Two of these plates, side by side on a table, form the base of a toy catapult from a construction kit. 40,000 are needed a year.

Datum: the table point under the plate's middle, x lengthwise, y across.

- The twin plate meets it at the plane y = 31.75 mm. M4 bolts join them at x = -38.1 and 25.4 mm; their height is free. Heads are 8 mm across and must clear the table.
- These bolts are driven from the far side of the plate with a 4 mm blade.
- An upright's foot sits on top, with an M4 bolt at (-25.4, 12.7). It brings 107 N mm of tilting moment.
- A strip across the joint has an M4 bolt at (50.8, 25.4), pulled up with 2.2 N.
- The twin is the same part and needs these points at -y.
- Bolts on top reach 7.1 mm below the top face.
- Other models use a 12.7 mm grid of M4 holes.
- Length up to 130 mm. Children handle it indoors.

Both sides must serve as the joint, so the plate is a symmetrical channel, 114.3 x 63.5 mm, with a flange along each long side. At 40,000 a year with 63 openings each, a progressive die suits it, in 0.8 mm DC01 steel, deburred and powder coated.

The deck is 15 mm high. Flange slots centred 7 mm up keep an 8 mm bolt head 3 mm off the table with the bolt at mid-slot, and 1.5 mm with it at the slot's lower end; bolts from above end well clear of it. The slots are 7 mm tall, so both plates can settle on the table before the bolts are tightened. Those in the far flange let the blade through.

The deck has nine columns and five rows. The outer rows sit at 24.9 mm, not 25.4, which leaves 1.75 mm of flat sheet, about two thicknesses, before the bend. These rows are slotted across the plate, so they still take the strip's bolt at 25.4 mm and allow for play at the joint.

The part in CadQuery (millimetres):

```python
"""Flanged plate. Channel of 9 x 5 openings; origin on the table under its middle."""

import cadquery as cq

PITCH = 12.7
SHEET = 0.8  # thickness
BEND_R = 0.8  # inside every bend
HOLE_D = 4.4  # as punched; 4.3 under the powder coat
SLOT_L = 7.0
COLUMNS = 9
ROWS = 5
PLATE_L = COLUMNS * PITCH
PLATE_W = ROWS * PITCH
DECK = 15.0
DECK_SLOT_Y = 24.9  # slotted rows, from the plate's middle
FLANGE_SLOT_Z = 7.0
FLANGE_CORNER_R = 1.0

inside = (
    cq.Workplane("XY")
    .box(PLATE_L, PLATE_W - 2 * SHEET, DECK - SHEET, centered=(True, True, False))
    .edges("|X and >Z")
    .fillet(BEND_R)
)

plate = (
    cq.Workplane("XY")
    .box(PLATE_L, PLATE_W, DECK, centered=(True, True, False))
    .edges("|X and >Z")
    .fillet(BEND_R + SHEET)
    .cut(inside)
    .edges("|Y and <Z")
    .fillet(FLANGE_CORNER_R)
)

plate = (
    plate.copyWorkplane(cq.Workplane("XY", origin=(0, 0, DECK)))
    .rarray(PITCH, PITCH, COLUMNS, ROWS - 2)
    .circle(HOLE_D / 2)
    .cutBlind(-SHEET)
    .rarray(PITCH, 2 * DECK_SLOT_Y, COLUMNS, 2)
    .slot2D(SLOT_L, HOLE_D, 90)
    .cutBlind(-SHEET)
)

plate = (
    plate.copyWorkplane(cq.Workplane("XZ", origin=(0, 0, FLANGE_SLOT_Z)))
    .rarray(PITCH, PITCH, COLUMNS, 1)
    .slot2D(SLOT_L, HOLE_D, 90)
    .cutBlind(PLATE_W / 2, both=True)
)

result = plate
```
